Most of a vacuum capacitor's glass body is this one piece. It insulates the two terminals from each other and holds out the atmosphere.

Heights are from the capacitor's middle, z = 0, on the terminal axis.

- Contents: copper electrodes up to 59.1 mm in diameter, between z = -12.5 and 12.5, to be cleared by 1 mm.
- Top joint: a ring of borosilicate glass 3.3, 37 mm bore and 42 mm outside, facing up at z = 24.5. It brings 120 N inward and, in fitting, a hand's 100 N sideways on the terminal at z = 35.5.
- Bottom joint: a glass shell of the same kind, 66 mm outside and 62 mm bore, at z = -23.5.
- Pumping: a glass tube, 6.5 mm outside and 3.5 mm bore, joins near the top. A 6 mm stub of it stays, within 50 mm of the axis.
- A terminal clamp works above z = 31.
- Outside surface path between the two joints: at least 60 mm.
- 1 bar outside, vacuum inside; 450 °C bake.
- 3,000 a year, no glass moulds.

Both joints are to borosilicate 3.3, so this is the same glass, flame-formed from tube on a glass lathe. The barrel continues the lower shell at 66 mm with a 2 mm wall. The atmosphere only compresses it, by 0.1 × 33 / 2 = 1.7 MPa.

At the top, z = 30, the wall turns in round a 6 mm shoulder and folds down a 45 degree funnel to the collar at z = 24.5. The fold reaches the sunken ring and brings the surface path to more than 60 mm, while the glass stays clear of the clamp. The wall gathers to 2.5 mm here, which matches the ring's width.

The pumping neck leaves at z = 24.5, tilted up 18 degrees and 5 mm long, so the stub ends 43.5 mm from the axis. It narrows from a wide root to the tube's 6.5 mm. The shoulder is in tension there, so the root is flowed out to a 6 mm radius. I estimate 6.7 MPa in that blend, still to be tested. A hand's 100 N on the terminal acts 11 mm above the ring and tips it with 1.1 N m. Taken as a flat plate, the shoulder gets about 3 MPa more from this, so a push towards the neck brings the blend near 10 MPa for a moment. The test must include that push, with the vacuum inside.

The part in build123d (millimetres):

```python
"""Upper envelope."""

from math import copysign, cos, radians, sin, tan
from build123d import *

CYLINDER_H = 16.5
OVERLAP = 13  # of the two electrodes' cylinders, along the axis
PLATE_T = 1
CAP_Z = CYLINDER_H - OVERLAP / 2 + PLATE_T  # from the middle to the copper cap that each electrode is brazed to
CONE_H = 10
BEAD_D = 42
BEAD_H = 3.5
BEAD_Z = CAP_Z + CONE_H
GLASS_D, GLASS_H = 66, 30  # from the middle to each end
BARREL_T, GLASS_T = 2, 2.5  # the wall gathers where the ends are tooled in
SEAM_Z = 23.5  # under the middle: the closing seam lies at the shoulder, 11 beyond the electrodes
SHOULDER_R = 6
FUNNEL_D, FUNNEL_ANGLE = 44, 45
COLLAR_BORE, COLLAR_R = BEAD_D - 2 * GLASS_T, 4.5
TIP_Z, TIP_TILT = 24.5, 18
NECK_ROOT_D, NECK_L, NECK_R = 10.5, 5, 4
NECK_BLEND_R = 6  # flowed out wide in the flame, as the atmosphere keeps the shoulder in tension
NECK_SUNK = 2  # its root lies in the wall
TIP_D = 6.5
TIP_T = 1.5
GLASS_END = [
    (GLASS_D / 2, GLASS_H, SHOULDER_R),
    (FUNNEL_D / 2, GLASS_H, SHOULDER_R),
    (COLLAR_BORE / 2, GLASS_H - (FUNNEL_D - COLLAR_BORE) / 2 * tan(radians(FUNNEL_ANGLE)), COLLAR_R),
    (COLLAR_BORE / 2, BEAD_Z + BEAD_H, 0),
]
UPPER_ENVELOPE = [(GLASS_D / 2, -SEAM_Z, 0), *GLASS_END]
NECK_OUTSIDE = [(NECK_ROOT_D / 2, -NECK_SUNK, 0), (TIP_D / 2, NECK_L - 1, NECK_R), (TIP_D / 2, NECK_L, 0)]
NECK_INSIDE = [(NECK_ROOT_D / 2 - TIP_T, -2 * GLASS_T, 0), (TIP_D / 2 - TIP_T, NECK_L - 1, NECK_R), (TIP_D / 2 - TIP_T, NECK_L + 1, 0)]
NECK = Plane(origin=(GLASS_D / 2, 0, TIP_Z), x_dir=(0, 1, 0), z_dir=(cos(radians(TIP_TILT)), 0, sin(radians(TIP_TILT))))


def other_face(face, thickness):
    """The second face of an even wall that lies to the left of the first."""
    ways = [(Vector(b[:2]) - Vector(a[:2])).normalized() for a, b in zip(face, face[1:])]
    other = []
    for (r, z, corner), u, v in zip(face, [ways[0], *ways], [*ways, ways[-1]]):
        mitre = (u + v) * thickness / (1 + u.dot(v))
        other.append((r - mitre.Y, z + mitre.X, corner and corner - copysign(thickness, u.cross(v).Z)))
    return other


def envelope_inside(face):
    inside = other_face(face, GLASS_T)
    return [*((GLASS_D / 2 - BARREL_T, z, corner) for _, z, corner in inside[:2]), *inside[2:]]


def wall_section(face, other):
    """Half section of the wall between two faces."""
    with BuildSketch(Plane.XZ) as section:
        with BuildLine():
            for side in (face, other):
                FilletPolyline([p[:2] for p in side], radius=[p[2] for p in side[1:-1]])
            for end in (0, -1):
                Line(face[end][:2], other[end][:2])
        make_face()
    return section.sketch


def core_section(face, plane=Plane.XZ):
    """Half section of all that lies between the given face and its axis."""
    points = [p[:2] for p in face]
    with BuildSketch(plane) as section:
        with BuildLine():
            FilletPolyline(points, radius=[p[2] for p in face[1:-1]])
            Polyline(*dict.fromkeys([points[-1], (0, points[-1][1]), (0, points[0][1]), points[0]]))
        make_face()
    return section.sketch


along_neck, neck_axis = NECK.location * Plane.XZ.location, Axis(NECK.origin, NECK.z_dir)
with BuildPart() as envelope:
    revolve(wall_section(UPPER_ENVELOPE, envelope_inside(UPPER_ENVELOPE)).rotate(Axis.Z, 90))
    revolve(core_section(NECK_OUTSIDE, along_neck), neck_axis)
    fillet(envelope.edges(Select.NEW).filter_by(GeomType.BSPLINE).group_by(SortBy.LENGTH)[-1], NECK_BLEND_R)
    revolve(core_section(NECK_INSIDE, along_neck), neck_axis, mode=Mode.SUBTRACT)

result = envelope.part
```
